Design the piece that fixes a hip motor to a walking trainer's hip plate.

All depths are from the motor housing's end face, outward. The housing is 77 mm across and comes through an 86 mm bore in the plate. It has a 54.98 mm spigot, 14.5 mm long, and eight M5 threads, 10 mm deep, on a 65 mm circle.

Round the bore the aluminium plate has a seat, 120.04 mm across and level with that face. The seat is 1 mm deep, with eight M5 threads on a 105 mm circle in 6.9 mm of metal. Both circles of holes are in line. Screws must not come out behind the plate, where cables run.

The motor's crank pulls sideways with 1.3 kN, 76 mm behind the face, and the drive twists with 82 N m. Two per trainer, 200 a year.

Housing face and plate seat lie in one plane, so a flat disc spans both. I mill it from 6061-T6 with a 120 mm outside for the seat and a 55.04 mm bore for the spigot. The two fits keep the motor in place, and sixteen 5.5 mm holes take the screws.

Thickness is the one free size. The crank's pull gives 1.3 kN × 76 mm, about 99 N m of tilt. On eight screws at 65 mm, the worst one pulls 4 × 99 / (8 × 0.065) = 760 N. That bends the ring over the 20 mm between the circles. With 20 mm of metal beside each hole and 9.53 mm of thickness, it makes 50 MPa, well under yield.

The same thickness suits one screw for both circles: an M5 × 16 goes 6.5 mm into the thread and stays inside the 6.9 mm plate. Edges are chamfered 0.5 mm so that the disc drops in.

CAD program (CadQuery, mm):

```python
"""Drive disc."""

import cadquery as cq

PLATE_10 = 9.53
ROLLER_BORE = 55
ROLLER_OD = 120
ROLLER_INNER_PCD = 65
ROLLER_OUTER_PCD = 105

disc = (
    cq.Workplane("XY")
    .circle(ROLLER_OD / 2)
    .circle(ROLLER_BORE / 2 + 0.02)
    .extrude(PLATE_10)
    .edges("%CIRCLE")
    .chamfer(0.5)
)

for pcd in (ROLLER_INNER_PCD, ROLLER_OUTER_PCD):
    disc = (
        disc.faces(">Z")
        .workplane(origin=(0, 0, 0))
        .polarArray(pcd / 2, 0, 360, 8)
        .hole(2 * 2.75)
    )

result = disc
```
